Three servo motors drive a robot's wrist through gears in a cast aluminium case. Your plate closes the case and carries them; 600 a year. Origin on the forearm's axis, x to the robot's left, y up.

Motors sit at (−90,0), (54,72) and (54,−72): 130 mm square flange 12 thick, 110 pilot, four M8 on a 145 circle, 7.6 kg each. Each must come out with its pinion, up to 96 mm across. Gear centres are 90 mm from the origin, within 0.2.

The case's outline is (0,144) (123,139) (123,−139) (−6,−144) (−10,−75) (−159,−69) (−159,69), corners 14. It is machined only up to x 120 and, where x is below −11, down to y −66. Its wall is 14 to 23 mm thick, and we'll tap it to suit you. Motor flanges must lie flat. The case holds grease, which is pressed in low on its left side, and needs an outlet for it, M10 × 1, near the top.

Gear centres set this plate, so the three motor pilots are milled in one piece: 110 mm across and 6 deep, round 100 mm through holes. A 96 mm pinion passes with 2 mm to spare all round.

I use 15 mm 6061-T6. The motors' M8 screws get 13 mm of thread in it, 1.6 times their diameter, and it expands with the cast case. The outline follows the case and is trimmed where the machined face ends.

Eleven M6 screws go round the rim, placed so that their seats keep a wall to the pilots. Their heads sink 7 mm, below the face, so the motors lie flat over them. A reamed hole for a 6 mm dowel at (111,40) places the plate. A second dowel, at (−90,90), sits in a slot that points at the first and sets only the angle. The grease outlet is at (−32,82).

The plate has no gasket or O-ring, so liquid sealant goes between it and the case, and under the motors' flanges. Several M8 holes run through into the grease, so the motors' screws go in with threadlocker, which seals their threads too.

The laser cuts outline and large holes, and the mill does the fits.

The model, in CadQuery:

```python
"""Motor plate."""

import math
import cadquery as cq

SLOT_ROOM = 0.5  # at each end of a dowel's slot
LEAD_IN = 0.5
CLEAR = 6.6  # ISO 273
COUNTERBORE = 11


def ring(d, count, start=0.0, about=(0, 0)):
    """Spots evenly spaced on a bolt circle."""
    turns = [math.radians(start + 360 * k / count) for k in range(count)]
    return [(about[0] + d / 2 * math.cos(t), about[1] + d / 2 * math.sin(t)) for t in turns]


def grid(us, vs):
    return [(u, v) for u in us for v in vs]


MOTOR_PILOT, MOTOR_CIRCLE, MOTOR_BOLT = 110, 145, 8
PLATE_X = 65
CASE_X = 80
CASE_OUTLINE = [(0, 144), (123, 139), (123, -139), (-6, -144), (-10, -75), (-159, -69), (-159, 69)]  # about the forearm's axis
CASE_LEFT = 120
WRIST_MOTORS = [(-90, 0), (54, 72), (54, -72)]
WRIST_MOTOR_SCREWS = [s for m in WRIST_MOTORS for s in ring(MOTOR_CIRCLE, 4, 45, m)]
PLATE_SCREWS = [(111, 0), (-40, 113), (-1, -106), *grid((22, 86), (-131, 131)), *grid([-150], (-25, 25)), *grid([112], (-100, 100))]  # their seats keep a wall to the motors' pilots
PLATE_DOWELS = [(111, 40), (-90, 90)]
DOWEL = 6
PINION_WAY = 100
CASE_OUTLET = (-32, 82)
MOTOR_PLATE_T = CASE_X - PLATE_X

notch = (
    cq.Workplane("XY")
    .box(189, 34.5, MOTOR_PLATE_T, centered=(False, False, False))
    .edges("|Z").fillet(1)
    .translate((-200, -100, 0))
)

plate = (
    cq.Workplane("XY")
    .polyline(CASE_OUTLINE).close()
    .extrude(MOTOR_PLATE_T)
    .edges("|Z").fillet(14)
    .moveTo(CASE_LEFT + 10, 0).rect(20, 400).cutBlind(MOTOR_PLATE_T)
    .cut(notch)
    .pushPoints(WRIST_MOTORS).circle(PINION_WAY / 2).cutBlind(MOTOR_PLATE_T)
)

# motor pilots
plate = (
    plate.pushPoints(WRIST_MOTORS).circle(MOTOR_PILOT / 2).cutBlind(6)
    .faces("<Z").edges(cq.selectors.RadiusNthSelector(-1)).chamfer(LEAD_IN)
)

# A slot that points at the dowel which places the piece, so that its own dowel only sets the angle.
(dowel_x, dowel_y), (slot_x, slot_y) = PLATE_DOWELS
angle = math.degrees(math.atan2(slot_y - dowel_y, slot_x - dowel_x))

result = (
    plate
    # screw seats
    .pushPoints(PLATE_SCREWS).circle(COUNTERBORE / 2).cutBlind(7)
    # dowel slot
    .pushPoints(PLATE_DOWELS[1:]).slot2D(DOWEL + 2 * SLOT_ROOM, DOWEL, angle).cutBlind(MOTOR_PLATE_T)
    # screws
    .pushPoints(PLATE_SCREWS).circle(CLEAR / 2).cutBlind(MOTOR_PLATE_T)
    # dowel
    .pushPoints(PLATE_DOWELS[:1]).circle(DOWEL / 2).cutBlind(MOTOR_PLATE_T)
    # grease outlet
    .pushPoints([CASE_OUTLET]).circle(10 / 2).cutBlind(MOTOR_PLATE_T)
    # motor screws
    .pushPoints(WRIST_MOTOR_SCREWS).circle(MOTOR_BOLT / 2).cutBlind(MOTOR_PLATE_T)
)
```
